- The part sets a rod end at its distance from a flat mounting face, on the stay of a robot's warning lamp.
- From the mounting face, the rod end's ball begins at 7 mm. The ball's end face is 9 mm across; the 20 mm housing round it is set back by 1.2 mm and must stay free to tilt a little.
- One M6 bolt runs through ball and spacer into the mounting face and clamps them with about 4 kN.
- Vibration from stairs, and rain.
- Four per robot, 200 a year.

This ring is clamped, so it must not creep and let the bolt go loose under vibration. That rules out plastic. The bolt presses it on the ball's face, 9 mm outside and 6.6 mm inside, about 29 mm². At 4 kN that is some 136 MPa, about half the yield of 6061-T6.

The length is the 7 mm gap. The 6.6 mm bore passes an M6 bolt. I keep the outside to 11 mm, just over the ball's face, so the rod end's housing can tilt before it touches. It is turned from bar and parted off, with 0.5 mm chamfers on the outer edges.

The part in OpenSCAD (millimetres):

```openscad
// Tie spacer.

$fn = 96;

CLEAR = 6.6;  // ISO 273 medium, M6
LEAD = 0.5;  // lead-in chamfer
TIE_D = 11;
TIE_GAP = 7;

// Revolves a profile of [diameter, z].
module turned(profile) {
    rotate_extrude()
        polygon([for (p = profile) [p[0] / 2, p[1]]]);
}

// A stretch of profile with a lead-in at both ends.
function led_in(d, z0, z1) = [
    [d - 2 * LEAD, z0],
    [d, z0 + LEAD],
    [d, z1 - LEAD],
    [d - 2 * LEAD, z1]
];

function bush_profile(d, bore, length) =
    concat(led_in(d, 0, length), [[bore, length], [bore, 0]]);

turned(bush_profile(TIE_D, CLEAR, TIE_GAP));
```
